This cover closes the service opening in the back of a home robot and carries its stop button, main switch and charging socket. 2,000 a year.

Heights are from the opening's centre, depths from the robot's upright neck axis.
- Opening: 122 x 110 mm, in a rebate 136 x 124 with 14 mm corners, 1.5 deep.
- The cover continues the curved back, whose skin lies about 175 mm out at height -47, 157 at 0 and 136 at +47.
- Two M3 threaded inserts on the middle line: at -47, face 168 out, and at +47, face 129 out.
- Rocker switch: 19.4 x 13 cut-out in a 2 mm panel, frame 21 x 15, rocker 5 mm high. It mustn't be pressed by a passing knee.
- Socket: 8 mm thread, 13 mm nut. Button: 16 mm thread, 19 mm nut, struck with an open hand.
- Staff remove it often; screw heads must not stand out.

The cover needs a double-curved skin, a well, a raised seat and sunk screws in one piece, so it is moulded in ABS. The skin is 2.6 mm thick and thins to 1.45 round the edge, where it lies in the 1.5 rebate with 0.3 mm of play all round.

Switch and socket share a well of 62 x 22 mm with its floor 155 mm out. That leaves at least 6 mm of depth at the switch, so the 5 mm rocker stays below the skin. The button does the opposite: it stands on a round seat 30 mm across, 158 mm out, about 9 mm proud of the sloping back, where a hand finds it. Both floors are 2 mm, which suits the switch's latches, and both are upright, so all three fittings point straight back.

The two screws sit in cups about 5 mm deep with 2 mm floors that rest on the inserts. Well, seat and cups have draft along the one direction in which the mould opens.

The part in CadQuery (millimetres):

```python
"""Service cover. Lies flush in the back and carries stop button, main switch and charging socket; behind it are the motion board, the charger, the pan motor and their plugs. Here z is the height above the floor, with the opening's centre at 184, and y runs to the back from the neck axis."""

import math
import cadquery as cq

DRAFT = 1
FLOOR_Z = 47
SEAM_Z = 75
SKIRT_ROUND = (24, 27)  # in plan, in height
BODY_ROWS = [(75, 160, 163, 190, 2.35), (105, 158.5, 160, 184, 2.35), (140, 156, 155, 174, 2.35), (180, 152, 147, 159, 2.3),
             (215, 147, 138, 143, 2.3), (252, 138, 127, 127, 2.3), (300, 120, 108, 108, 2.3), (330, 105, 93, 93, 2.25),
             (348, 94, 82, 82, 2.2), (363, 79, 70, 70, 2.1), (373, 66, 59, 59, 2), (382, 51, 47, 47, 2), (389, 34, 32, 32, 2), (393, 17, 16, 16, 2)]
COVER, COVER_Z, COVER_R, COVER_T, COVER_LAP, COVER_RIM, COVER_FLOOR = (136, 124), 184, 14, 2.6, 7, 1.5, 2
COVER_SCREWS = [(168, 137), (129, 231)]
WELL, WELL_Y, WELL_Z, SWITCH_X, JACK_X = (62, 22), 155, 163, -14, 17
ROCKER_HOLE, JACK_HOLE = (19.4, 13), 8.2  # cut-out of a 21 x 15 snap-in rocker in a 2 mm panel
BUTTON_Y, BUTTON_Z, BUTTON_D, BUTTON_SEAT_D = 158, 203, 16, 30


def tan(degrees):
    return math.tan(math.radians(degrees))


def polar(radius, degrees):
    return radius * math.cos(math.radians(degrees)), radius * math.sin(math.radians(degrees))


def rod(at, way, d, length, draft=0.0):
    """A cylinder that starts at a point; with draft it grows along its way."""
    at, way = cq.Vector(*at), cq.Vector(*way)
    if draft:
        return cq.Workplane(obj=cq.Solid.makeCone(d / 2, d / 2 + length * tan(draft), length, at, way))
    return cq.Workplane(obj=cq.Solid.makeCylinder(d / 2, length, at, way))


def pad(at, w, h, r, length, draft=0.0):
    """A rounded rectangle on a plane, raised along its normal; with draft it grows."""
    def section(g):
        return cq.Sketch().rect(w + 2 * g, h + 2 * g).vertices().fillet(r + g)

    if not draft:
        return cq.Workplane(at).placeSketch(section(0)).extrude(length)
    end = section(length * tan(draft)).moved(cq.Location(cq.Vector(0, 0, length)))
    return cq.Workplane(at).placeSketch(section(0), end).loft(ruled=True)


def ring(points):
    """A closed smooth curve."""
    edge = cq.Edge.makeSpline([cq.Vector(*q) for q in points], periodic=True, parameters=list(range(len(points) + 1)))
    return cq.Wire.assembleEdges([edge])


def oval(half_width, below, above, full, count=32, start=90):
    """Points of a superellipse: 2 is an ellipse, more is fuller."""
    ways = [polar(1, 360 * k / count + start) for k in range(count)]
    sizes = [(abs(u) ** full + abs(v) ** full) ** (-1 / full) for u, v in ways]
    return [(half_width * s * u, (above if v > 0 else below) * s * v) for (u, v), s in zip(ways, sizes)]


def shifted(profile, by):
    """A profile moved square to itself, toward the left of its run."""
    out = []
    for k, (u, v) in enumerate(profile):
        first = max(k - 1, 0)
        runs = zip(profile[first:k + 1], profile[first + 1:k + 2])
        way = sum(((cq.Vector(*b) - cq.Vector(*a)).normalized() for a, b in runs), cq.Vector()).normalized()
        out.append((u - by * way.y, v + by * way.x))
    return out


FRONT = (0, -1, 0)
BACK = (0, 1, 0)


def facing(x, y, z, way=FRONT):
    """An upright plane that looks to the front or the back, with its y up."""
    return cq.Plane(origin=(x, y, z), xDir=(-way[1], 0, 0), normal=way)


def trunk(out=0.0):
    """The pear-shaped body without its fairings, grown by out."""
    _, half, front, back, full = BODY_ROWS[0]
    skirt = [polar(1, a) for a in range(90, 0, -15)]
    rows = [(FLOOR_Z + SKIRT_ROUND[1] * (skirt[0][1] - s), *(v - SKIRT_ROUND[0] * (1 - c) for v in (half, front, back)), full) for c, s in skirt]
    rows += [BODY_ROWS[0], (SEAM_Z + 11, half - 0.45, front - 0.7, back - 1.4, full), *BODY_ROWS[1:]]
    sides = [shifted([(r[i], r[0]) for r in rows], -out) for i in (1, 2, 3)]
    wires = []
    for k, row in enumerate(rows):
        z, half, front, back = (sides[0][k][1], *(s[k][0] for s in sides)) if k else (FLOOR_Z - out, *row[1:4])
        wires.append(ring([(x, y, z) for x, y in oval(half, front, back, row[4])]))
    return cq.Workplane(obj=cq.Solid.makeLoft(wires))


def cover_outline(grow=0.0):
    return pad(facing(0, 95, COVER_Z, BACK), COVER[0] + 2 * grow, COVER[1] + 2 * grow, COVER_R + grow, 165)


def cover_well(out=0.0):
    """The room round the main switch and the charging socket, grown by out."""
    well = pad(facing(0, WELL_Y - out, WELL_Z, BACK), WELL[0] + 2 * out, WELL[1] + 2 * out, 3 + out, 25, DRAFT)
    return well.faces("<Y").edges().fillet(COVER_FLOOR / 2 + out)


def button_seat(out=0.0):
    seat = rod((0, BUTTON_Y + out, BUTTON_Z), FRONT, BUTTON_SEAT_D + 2 * out, 25, DRAFT)
    return seat.faces(">Y").edges().fillet(1.5 * COVER_FLOOR + out)


def round_seat(edge):
    """Whether an edge runs round the button seat, along the curved back."""
    box = edge.BoundingBox()
    return box.xlen > 1 and box.ylen > 0.1


def round_well(edge):
    """Whether an edge runs round the well, along the inside of the wall."""
    box = edge.BoundingBox()
    return box.ymax > WELL_Y + 1.5 and box.ylen > 0.1 and box.xlen + box.zlen > 1


# outer skin with the button seat
body = cover_outline(-0.3).intersect(trunk()).union(button_seat())
body = (
    body.edges(cq.selectors.BoxSelector((-17, 130, BUTTON_Z - 17), (17, 160, BUTTON_Z + 17), boundingbox=True))
    .filter(round_seat)
    .fillet(COVER_FLOOR / 2)
)
body = body.cut(trunk(-COVER_T)).cut(button_seat(-COVER_FLOOR))

# well for switch and socket
body = body.union(cover_well(COVER_FLOOR).intersect(trunk(-1)))
body = (
    body.edges(cq.selectors.BoxSelector((-36, 150, WELL_Z - 16), (36, 175, WELL_Z + 16), boundingbox=True))
    .filter(round_well)
    .fillet(COVER_FLOOR / 2)
)
body = (
    body.cut(cover_well())
    .cut(pad(facing(SWITCH_X, WELL_Y + 1, WELL_Z), *ROCKER_HOLE, 0.2, 4))
    .cut(rod((JACK_X, WELL_Y + 1, WELL_Z), FRONT, JACK_HOLE, 4))
    .cut(rod((0, BUTTON_Y + 1, BUTTON_Z), FRONT, BUTTON_D + 0.2, 4))
)

# thin rim
body = body.cut(trunk(0.05 - COVER_RIM).cut(cover_outline(-COVER_LAP - 0.4)))

# screw bosses and their holes
for y, z in COVER_SCREWS:
    body = body.union(rod((0, y, z), BACK, 10.2, 15, DRAFT).intersect(trunk(-1)))
for y, z in COVER_SCREWS:
    screw = (
        cq.Workplane("XY", origin=(0, y, z))
        .polyline([(0, -1), (1.8, -1), (1.8, COVER_FLOOR), (3.2, COVER_FLOOR), (3.45, 15), (0, 15)])
        .close()
        .revolve(360, (0, 0, 0), (0, 1, 0))
    )
    body = body.cut(screw)

result = body
```
